A pin links a damper's eye to the knee head of a prosthetic leg and carries up to 9.0 kN across its axis, while the eye's bush swings on it. From the middle of the joint, the bush (8 mm bore, 12 mm long) is centred, and the head's two cheeks reach from 6.2 to 14 mm on each side, with holes reamed to 8 mm. Outside the cheeks are recesses 13 mm wide, open toward the top and back, and nothing may reach further than 17 mm from the middle. The pin has to go in from one side and come out again for service. 3,000 are needed each year, for use in damp and sweat.

Shear is mild: 9.0 kN over two sections of 50 mm² is 91 MPa. Bending decides. With the push spread over the bush and the supports at the middle of each cheek, the pin carries 32 N m, which is about 650 MPa at 8 mm. I use stainless steel 420, hardened to 52 HRC, which also gives the bush a hard running surface. It is turned, then ground to 7.97 mm, so it slides in by hand.

A head 11 mm across and 2 mm high stops it on one side. On the other, a groove 0.75 mm wide with a 6 mm root takes a standard retaining clip, and starts 0.1 mm outside the cheek. The tail ends 2.7 mm beyond the cheek, so both ends stay within 17 mm of the middle. The tip is chamfered by 0.4 mm to find the holes.

The model, in FreeCAD:

```python
"""Rod pin. It lies along z, from z = 0 under its head, on one cheek's outer face; the middle of the joint is at z = 14."""

import FreeCAD as App
import Part
from FreeCAD import Vector

LEAD_IN = 0.4
PIN_D, PIN_PLAY, PIN_HEAD, PIN_GROOVE, PIN_TAIL = 8, 0.03, (11, 2), (6, 0.75), 2.6
PIN_SEAT_Y = 14


def half_section(points):
    """The half section of a turned piece, from (radius, z) corners."""
    corners = [Vector(x, 0, z) for x, z in points]
    return Part.Face(Part.makePolygon(corners + corners[:1]))


r, groove = (PIN_D - PIN_PLAY) / 2, 2 * PIN_SEAT_Y + 0.1
tip = groove + PIN_TAIL
pin = half_section([
    (0, -PIN_HEAD[1]),
    (PIN_HEAD[0] / 2 - 2 * LEAD_IN, -PIN_HEAD[1]),
    (PIN_HEAD[0] / 2, -PIN_HEAD[1] + 2 * LEAD_IN),
    (PIN_HEAD[0] / 2, 0),
    (r, 0),
    (r, groove),
    (PIN_GROOVE[0] / 2, groove),
    (PIN_GROOVE[0] / 2, groove + PIN_GROOVE[1]),
    (r, groove + PIN_GROOVE[1]),
    (r, tip - LEAD_IN),
    (r - LEAD_IN, tip),
    (0, tip),
]).revolve(Vector(0, 0, 0), Vector(0, 0, 1), 360)

result = pin
Part.show(result)
```
